The outer right wing of a drone has skins 0.9 mm thick, which would buckle if left unsupported. Design the filling that supports them from y 1080 to y 1676 (y from the aircraft's centre, x aft from its nose, in mm).

- The wing tapers: at y 1080 it runs from x 750 to 961 and is 31.6 thick; at y 1676 from x 788 to 939, 20 thick.
- Its section is a NACA 44 (4% camber at 40% of the chord) with a trailing edge 1.8 thick. The chord line lies 5.3 under the wing's plane at y 1080 and 3.8 under it at y 1676.
- A spar follows x 828, 2.5 above the wing's plane. Its tubes are 19.8 across up to y 1240, 15.8 up to y 1460, then 11.8. The spar is in place first, and the filling comes down on it from above.
- A plywood strip closes the rear at x 893.
- A servo's frame stands behind x 841 from y 1356 to 1425, with 30 free on both sides for plugs.
- Two thin leads run along x 880.
- At 3.8 g the mean air load is about 1.9 kPa.
- As light as possible; 40 a year.

Air loads of a few kilopascals ask almost nothing of a bonded filling, so weight decides: rigid closed-cell foam of 60 kg/m³, routed to shape. It doesn't soak up water.

The outside lies 1 mm under the wing's surface, which leaves 0.9 mm for the skin and 0.1 mm for glue.

The spar gets one straight channel, open below, so the core can be lowered over it. It tapers from 23 mm to 12.1 mm. That is 20.1 mm wide at y 1240 and 16.1 mm at y 1460, so each tube passes where it ends with about 0.3 mm to spare, and the router needs no steps. A second channel, 8 mm wide, takes the leads.

The servo's bay is cut right through from x 840.5 to the rear edge, and from y 1326 to 1455. That is the frame with 30 mm at both ends for the plugs. Its corners have a 6 mm radius for the cutter.

The part in CadQuery (millimetres):

```python
"""Right outer core."""

import math
import cadquery as cq

WING_SKIN = 0.9
GLUE = 0.1
LAP = 14
PLY_THIN = 3
WING_ROOT, WING_OUT = (645, 722, 977, 39.5), (1800, 796, 934, 17)
TRAILING_EDGE = 2 * WING_SKIN
CAMBER, SAG = 0.04, 0.625  # NACA 4415 at the root to 4412; the chord line lies that share of the camber under the wing's plane
SPAR_X, SPAR_Z, CONDUIT_X = 828, 2.5, 880
AILERON_Y = (1080, 1690)
AILERON_X = 906
AILERON_ARM_Y = 1409
LINK = 50
PLUG_ROOM = 30
REAR_SPAR = 10  # its aft face lies so far ahead of the hinge
CORE_R = 6


def foil_line(y, le, te, thick, face, inset, span):
    """The upper (1) or lower (-1) line of a NACA four-digit section, an inset under its surface."""
    def point(u):
        s = u * u
        half = 5 * thick * (0.2969 * u - 0.126 * s - 0.3516 * s ** 2 + 0.2843 * s ** 3 - 0.1036 * s ** 4) + TRAILING_EDGE / 2 * s
        return cq.Vector(le + s * (te - le), y, CAMBER * (te - le) * (1 - SAG - ((s - 0.4) / (0.4 if s < 0.4 else 0.6)) ** 2) + face * half)
    u0, u1 = map(math.sqrt, span)
    points = []
    for u in (u0 + (u1 - u0) * k / 14 for k in range(15)):
        along = (point(u + 1e-6) - point(u - 1e-6)).normalized()
        points.append(point(u) + cq.Vector(along.z, 0, -along.x) * (face * inset))
    return cq.Edge.makeSpline(points, parameters=list(range(15)))


def foil(y, le, te, thick, inset, span):
    upper, lower = (foil_line(y, le, te, thick, face, inset, span) for face in (1, -1))
    return cq.Wire.assembleEdges([upper, cq.Edge.makeLine(upper.endPoint(), lower.endPoint()), lower])


def wing_row(y):
    share = (y - WING_ROOT[0]) / (WING_OUT[0] - WING_ROOT[0])
    return (y, *(a + (b - a) * share for a, b in zip(WING_ROOT[1:], WING_OUT[1:])))


def lining(y0, y1):
    """What just fits between the skins."""
    return cq.Solid.makeLoft([foil(*wing_row(y), WING_SKIN + GLUE, (0, 0.9)) for y in (y0, y1)], True)


def channel(x, z, width, y):
    r = width / 2
    return (
        cq.Workplane("XZ", origin=(0, y, 0))
        .moveTo(x - r, z)
        .threePointArc((x, z + r), (x + r, z))
        .lineTo(x + r, -30)
        .lineTo(x - r, -30)
        .close()
        .val()
    )


y0, y1 = AILERON_Y[0] + GLUE, AILERON_Y[1] - LAP - GLUE
end_x = AILERON_X - REAR_SPAR - PLY_THIN - GLUE
channels = ((SPAR_X, SPAR_Z, 23, 12.1), (CONDUIT_X, -1, 8, 8))
bay = (AILERON_X - LINK - 15.5, AILERON_ARM_Y - 53 - PLUG_ROOM, AILERON_ARM_Y + 16 + PLUG_ROOM)

foam = cq.Workplane(obj=lining(y0, y1)).intersect(
    cq.Workplane("XY").box(end_x, 2000, 200, centered=(False, False, True))
)

for x, z, w0, w1 in channels:
    foam = foam.cut(cq.Workplane(obj=cq.Solid.makeLoft([channel(x, z, w0, y0), channel(x, z, w1, y1)], True)))

# A block with round upright corners.
pad = (
    cq.Workplane("XY", origin=(bay[0], bay[1], 0))
    .box(end_x + 20 - bay[0], bay[2] - bay[1], 60, centered=(False, False, True))
    .edges("|Z")
    .fillet(CORE_R)
)

result = foam.cut(pad)
```
